The plastic deck over a robot's base needs props at the rear so that it doesn't sag when somebody leans on it.
- Each prop stands on the chassis, a 12 mm steel plate with a 3.4 mm clearance hole on the prop's axis, reached from below.
- The deck's underside is 197.8 mm above that plate on the prop's axis, and rises 17 mm in 100 toward the rear.
- The deck is ABS. Two props stay on it for good when it is lifted off; two others stay on the chassis, and a loose panel rests on them.
- Allow 300 N on one prop.
- Indoor use. Four to a robot, 600 a year.

Nothing here needs a tool. I saw the props from 16 mm ABS rod, square at the foot and at the deck's slope on top, then drill the foot in a jig. ABS on ABS bonds well, which suits the two that are glued to the deck.

The diameter comes from buckling: a 16 mm rod has a second moment of 3217 mm⁴, and over 198 mm ABS holds about 1.8 kN, six times the load. It also gives the glue a fair area.

In the foot there is one 2.5 mm hole, 8.5 deep, for a 2.9 x 19 tapping screw that comes up through the chassis and bites 7 mm. The same piece serves in all four places, since the slope and the height are the same at each.

The model, in FreeCAD:

```python
"""Rear cover post. Heights count from the floor: its foot, on top of the chassis plate, lies at z = 32. The rear is toward +y."""

import FreeCAD as App
import Part
from FreeCAD import Vector

FAR = 400
PILOT = 0.85  # of a tapping screw's diameter

CHASSIS_Z = 20
CHASSIS_T = 12
DECK_Z = CHASSIS_Z + CHASSIS_T
COVER_WALL = 3.1
COVER_TOP = 205
COVER_TILT = 17
d, length = 2.9, 19  # tapping screw
COVER_POST = 16

y = 164
top = lambda v: COVER_TOP - COVER_WALL + (y + v) * COVER_TILT / 100

post = Part.makeCylinder(COVER_POST / 2, top(COVER_POST) - DECK_Z, Vector(0, 0, DECK_Z))

corners = [(-20, top(-20)), (20, top(20)), (20, FAR), (-20, FAR)]
outline = Part.makePolygon([Vector(-20, v, z) for v, z in corners + corners[:1]])
above = Part.Face(outline).extrude(Vector(40, 0, 0))

depth = length - CHASSIS_T + 1.5
hole = Part.makeCylinder(round(PILOT * d, 1) / 2, depth, Vector(0, 0, DECK_Z))

result = post.cut(above).cut(hole)
Part.show(result)
```
